- A screen post stands on the 1.52 mm steel deck of a laboratory tower. This part lies under the deck and spreads the post's bending moment to the deck's stiff, flanged edges.
- Datum: post axis at the deck's underside; x forward, y toward the tower's closed side.
- Deck edges: one flange runs from x = -43 to 72, and its bend starts at y = 35.4. The opposite flange runs from x = 88 to 130, and its bend starts at y = -86.4. The deck ends at x = 130. From x = 78 on, its edge on the closed side steps in to y = 31.4, and from x = 103 on, a cover's inner face lies beyond it at y = 36.3.
- The post is held by an M10 screw from below, with a 16 mm head.
- A cable grommet with a 35 mm lip sits under the deck at x = 47, y = 0.
- Moment: screen 31.4 N × 0.136 m, plus a 37 N hand force × 0.32 m, together 16 N m in any direction.
- Dry indoor space; 300 a year.

The two flanges lie at opposite corners of the area, so the plate has to reach both. It runs from x = -40 to 128 and from y = -86 to 35, which is 168 × 121 mm, and stops about 0.4 mm short of each bend so that it lies flat. From x = 78 on, it stands 3.6 mm past the deck's stepped edge, still 1.3 mm clear of the cover.

It is flat DC01, laser-cut, spot-welded to the deck and powder-coated. The thickness is 4.76 mm. The weakest section runs through the cable hole, where 121 - 38 = 83 mm is left. If the whole moment crossed it, the stress would be 16,100 / (83 × 4.76² / 6) = 51 MPa, well below the steel's yield. On the same assumption, 1.52 mm sheet alone would see (4.76 / 1.52)² = 9.8 times as much, above its yield.

The post's screw passes a 10.5 mm hole. The cable hole is 38 mm, 1.5 mm clear of the grommet's lip all round. Corners are rounded to 5 mm.

The part in build123d (millimetres):

```python
"""Post plate. The origin is a corner of the tower: the post's axis is at POST_AT, and the deck's underside at z = POST_PLATE_T."""

from build123d import *

SHEET = 1.52
WIDTH = 425
NOSE_Y = 290
DECK_HOLES = ((125, 110), (315, 385))
GROMMET_HOLE = 32
POST_AT = (268, 385)
POST_PLATE_T = 4.76


def outline(*points, blend=fillet):
    """A face from corners (u, v) or (u, v, radius)."""
    with BuildSketch() as shape:
        Polygon(*[p[:2] for p in points], align=None)
        for u, v, size in (p for p in points if len(p) == 3 and p[2]):
            blend(shape.vertices().sort_by_distance((u, v, 0))[0], size)
    return shape.sketch


def pierced(plane, holes, reach=SHEET):
    """Round holes {diameter: places} through the wall that lies on plane."""
    with BuildSketch(plane) as pattern:
        for d, places in holes.items():
            with Locations(*places):
                Circle(d / 2)
    extrude(pattern.sketch, reach, both=True, mode=Mode.SUBTRACT)


with BuildPart() as plate:  # carries the post's moment out to the deck's flanges
    extrude(outline((228, NOSE_Y + 9, 5), (396, NOSE_Y + 9, 5), (396, WIDTH - 5, 5), (228, WIDTH - 5, 5)), POST_PLATE_T)
    pierced(Plane.XY, {10.5: [POST_AT], GROMMET_HOLE + 6: DECK_HOLES[1:]}, POST_PLATE_T)

result = plate.part
```
